A small shaft in a robot's wrist turns at 5,000 rpm in two ball bearings, 8 × 16 × 5 mm. Both sit in one 16 mm bore. This part keeps them apart and so helps to place a mitre gear on the shaft.

- Datum: the inward face of the first bearing. The second bearing's facing side lies 10 mm from it.
- It may touch only the outer rings. The inner rings, about 10.6 mm across, turn with the shaft.
- It goes into the bore by hand, between the two bearings.
- End thrust from the gear: about 25 N.
- Greased room, closed by a seal.
- Yearly need: 3,000.

A plain ring with two true faces is a lathe job. I turn it from C45 tube and face it to 10 mm; the faces are what place the second bearing, and through it the gear.

The outside is 15.9 mm, which leaves 0.05 mm a side in the bore, so it slides in by hand and still stays central. The bore is 13 mm, 1.2 mm a side clear of the turning inner rings. That leaves a wall of 1.45 mm. One outer edge has a 0.3 mm chamfer, so at that end a ring 1.15 mm wide bears on the outer ring. Its area is π/4 × (15.3² − 13²) = 51 mm², so 25 N is only 0.5 MPa and strength doesn't matter. Blackening is enough in a greased room.

CAD program (FreeCAD, mm):

```python
"""Bearing spacer. z = 0 lies on the second bearing; the datum, the first bearing's inward face, is at z = 10."""

import FreeCAD as App
import Part
from FreeCAD import Vector

CROSS_SPACER = (15.9, 13, 10)
SPACER_OUTSIDE = [(CROSS_SPACER[0] / 2 - 0.3, 0), (CROSS_SPACER[0] / 2, 0.3), (CROSS_SPACER[0] / 2, CROSS_SPACER[2])]
SPACER_INSIDE = [(CROSS_SPACER[1] / 2, 0), (CROSS_SPACER[1] / 2, CROSS_SPACER[2])]
points = [Vector(x, 0, z) for x, z in SPACER_OUTSIDE + SPACER_INSIDE[::-1]]

profile = Part.Face(Part.makePolygon(points + points[:1]))
piece = profile.revolve(Vector(0, 0, 0), Vector(0, 0, 1), 360)

result = piece
Part.show(result)
```
